Two of these hold the back of a waiter robot's tray to its waist, in full view of the guests. The tray's front rests on the robot's hands.

Datum: the corner where the upright waist face meets the level of the tray's underside, on the bracket's own centre line.
- Waist: M5 screws 36 and 88 mm below the datum, into the frame behind the skin.
- Tray: M5 screws 32 and 88 mm out from the datum.
- The flat of the waist ends 12 mm to one side of the screw line.
- Load: 50 N downwards, half of a full tray with its dishes set at the back, taken as acting at the outer tray screw.
- Food and drink get on it; it is wiped daily, and hands brush against it.
- 200 a year.

Two faces at a right angle, each with two screws, ask for a bent strip. Being wiped daily next to food, it would soon lose a coating at the screws, so I make it from bare stainless 304, laser cut and bent once.

The width is 22 mm, which stays on the flat of the waist with a millimetre to spare. The thickness follows from the load: 50 N at 86.5 mm from the middle of the upright leg is 4,325 N mm. The weakest place is the upper waist screw's hole, where 16.5 mm of width is left. At 3 mm thick that gives 175 N/mm², against a yield of about 210. In 2 mm it would bend.

Both legs are 101 mm long, so each last screw has 13 mm of metal beyond its centre. The ends are full half rounds, because hands reach under the tray there. Left square, as the laser cuts them, the long edges and the ends could cut a hand or catch the cloth, so they are deburred and broken by 0.3 mm all round, on both faces, before the strip is bent. That takes less than 1% of the strip's strength.

The part in CadQuery (millimetres):

```python
"""Tray bracket. Its origin is the outer corner, on the waist and under the tray."""

import cadquery as cq

WAIST_FRONT = 122
CLEAR = {3: 3.4, 4: 4.5, 5: 5.5, 6: 6.6, 8: 9}
EDGE_BREAK = 0.3
TRAY_Z = 910
BRACKET_W = 22
BRACKET_T = 3
BRACKET_L = 101
BRACKET_HOLES = (822, 874)
BRACKET_SCREW_Y = (-154, -210)


def folded(length, thickness, half_width):
    """A strip with a square bend, its outer corner on the origin; inside radius one thickness."""
    return (
        cq.Workplane("YZ")
        .polyline([
            (0, 0),
            (0, -length),
            (-thickness, -length),
            (-thickness, -thickness),
            (-length, -thickness),
            (-length, 0),
        ])
        .close()
        .extrude(half_width, both=True)
        .edges(cq.selectors.NearestToPointSelector((0, -thickness, -thickness)))
        .fillet(thickness)
        .edges(cq.selectors.NearestToPointSelector((0, 0, 0)))
        .fillet(2 * thickness)
    )


r = BRACKET_W / 2
bracket = (
    folded(BRACKET_L - r, BRACKET_T, r)
    .union(cq.Workplane("XZ", origin=(0, 0, r - BRACKET_L)).circle(r).extrude(BRACKET_T))
    .union(cq.Workplane("XY", origin=(0, r - BRACKET_L, 0)).circle(r).extrude(-BRACKET_T))
)
# The outline on both faces, without the lines across the bend and through the thickness; broken before bending
bracket = (
    bracket.edges()
    .filter(lambda e: e.Length() > 1.1 * BRACKET_T and abs(e.tangentAt(0).x) < 0.9)
    .chamfer(EDGE_BREAK)
)
bracket = bracket.cut(
    cq.Workplane("XZ")
    .pushPoints([(0, z - TRAY_Z) for z in BRACKET_HOLES])
    .circle(CLEAR[5] / 2)
    .extrude(BRACKET_T)
)
bracket = bracket.cut(
    cq.Workplane("XY")
    .pushPoints([(0, y + WAIST_FRONT) for y in BRACKET_SCREW_Y])
    .circle(CLEAR[5] / 2)
    .extrude(-BRACKET_T)
)

result = bracket
```
